Air from the dust bin of a robot vacuum cleaner has to reach the inlet on top of its fan; this is the lower part of that passage, and a separate lid is welded on from above. Take the fan's axis and top face as zero. The fan carries a foam ring, 27 inside, 35 outside and 3 mm thick. The bin's port is 32 mm wide, centred on the axis, at heights of 17.5 to 27 mm; a 4 mm foam ring seals it to this part's end, 90.6 mm behind the axis. The roller's hood rises to 0.5 mm at 56.5 mm behind. Two bosses for 2.9 mm screws stand 23.5 mm to each side, 45 mm behind, with tops at 10 mm. Over the fan the scanner's base begins at 16 mm. Suction reaches 3,300 Pa. We make 100,000 yearly.

The scanner leaves little height over the fan, while the bin's port lies 17.5 mm higher, so the duct has to climb. I make it an open trough in ABS that draws straight out of a two-plate mould; a closed bent tube would need a core that cannot come out.

The passage is about 32 mm wide throughout, like the port. Its floor is level round the fan, rises between 23 and 63 mm behind the axis, and is level again at the bin. The rim rises with it. The end round the fan is a half circle, so air turns down into a 26 mm hole without a dead corner.

The underside sits 2.1 mm above the fan and squeezes the foam ring by 30%. That seals it without passing on much vibration. Floor and walls are about 2 mm thick; at 3,300 Pa the whole floor sees only some 10 N. Two flat ears rest on the bosses.

The model, in CadQuery:

```python
"""Fan duct, in the robot's coordinates: z = 0 is the ground and +y points to the rear. The fan's axis stands at FAN_AT, and its top face at z = 42."""

import cadquery as cq

DRAFT = 0.6
CLEAR = 3.3
OUTLET = (28, 59.5, 60, 69)
SEAL_Y = 73.6
FAN_AT = (44, -17)
DUCT_Z, DUCT_BEND, DUCT_SCREWS, DUCT_SEAT = (44.1, 56.5), (6, 46), [(20.5, 28), (67.5, 28)], 52


def duct_plan(grow, z0, z1):
    """The duct's plan, true to size at z0, drawn down to z1 and narrowing by the draft angle on the way."""
    half = (OUTLET[2] - OUTLET[0]) / 2 + grow
    x, y = FAN_AT
    return (
        cq.Workplane("XY", origin=(0, 0, z0))
        .moveTo(x - half, y)
        .threePointArc((x, y - half), (x + half, y))
        .lineTo(x + half, SEAL_Y + 5)
        .lineTo(x - half, SEAL_Y + 5)
        .close()
        .extrude(z1 - z0, taper=DRAFT)
    )


def duct_layer(low, high):
    """What lies between two of the duct's levels, each given at the fan and at the bin."""
    line = lambda z: list(zip((-60, *DUCT_BEND, SEAL_Y), (z[0], z[0], z[1], z[1])))
    # sketch in y and z, heights along x
    return cq.Workplane("YZ").polyline(line(low) + line(high)[::-1]).close().extrude(100)


DUCT_FLOOR, DUCT_RIM = (DUCT_Z[0], OUTLET[1] - 2), (DUCT_Z[1] - 2, OUTLET[3])


def raised(levels, by):
    return [z + by for z in levels]


body = duct_plan(2.2, OUTLET[3], 40).intersect(duct_layer(DUCT_FLOOR, DUCT_RIM))

(left, screw_y), (right, _) = DUCT_SCREWS
ears = (
    cq.Workplane("XY", origin=(0, 0, DUCT_SEAT))
    .center((left + right) / 2, screw_y)
    .slot2D(right - left + 7, 7)
    .extrude(2)
)
cavity = duct_plan(0, OUTLET[3] + 1, 40).intersect(duct_layer(raised(DUCT_FLOOR, 2), raised(DUCT_RIM, 2)))
inlet = cq.Workplane("XY", origin=(0, 0, 40)).pushPoints([FAN_AT]).circle(26 / 2).extrude(7)
screws = cq.Workplane("XY", origin=(0, 0, DUCT_SEAT)).pushPoints(DUCT_SCREWS).circle(CLEAR / 2).extrude(2)

result = body.union(ears).cut(cavity).cut(inlet).cut(screws)
```
